The base of a toggle clamp is a pair of upright plates with the clamp arm swinging between them. The arm is 12 mm thick and the plates must stand 12.5 mm apart. At their lower pivot a bush, 10.03 mm outside, passes through both plates and is held fast in them. Nothing there stops the plates from being pushed too close together when the bush goes in, or later by a knock.

Design the piece that sets this distance. It sits at that pivot, between the plates, whose holes have 0.3 mm lead-ins. It takes no working load and does not move. The arm's underside is 16 mm above the bush's axis. Coolant reaches it. We build 2,000 clamps a year.

A plain ring slipped over the bush cannot fall out and needs no fixing of its own. Its length matters most: 12.5 mm, faced at both ends, which leaves the arm 0.25 mm a side.

The bore is 10.2 mm, so the ring slips over the bush without disturbing its fit in the plates. The outside is 13 mm. After 0.3 mm chamfers, each end still has a flat ring from 10.8 to 12.4 mm in diameter, outside the lead-ins of the plates' holes.

With no load to carry, the steel is chosen for quick turning: 11SMnPb30 bar, tumbled and zinc plated against the coolant.

The part in build123d (millimetres):

```python
"""Spacer."""

from build123d import *

ARM_T = 6
SIDE_PLAY = 0.25
FORK_IN = ARM_T + SIDE_PLAY  # from the arm's middle to each plate's inner face; ARM_T is half the arm
BUSH_D = 10
SPACER_D, SPACER_BORE, SPACER_L = 13, BUSH_D + 0.2, 2 * FORK_IN
LEAD_IN = 0.3
ON_BASE = (Align.CENTER, Align.CENTER, Align.MIN)
outside = SPACER_D
bore = SPACER_BORE
length = SPACER_L
lead_in = LEAD_IN

with BuildPart() as piece:
    Cylinder(outside / 2, length, align=ON_BASE)
    Hole(bore / 2)
    if lead_in:
        chamfer(piece.edges().filter_by(GeomType.CIRCLE), lead_in)

result = piece.part
```
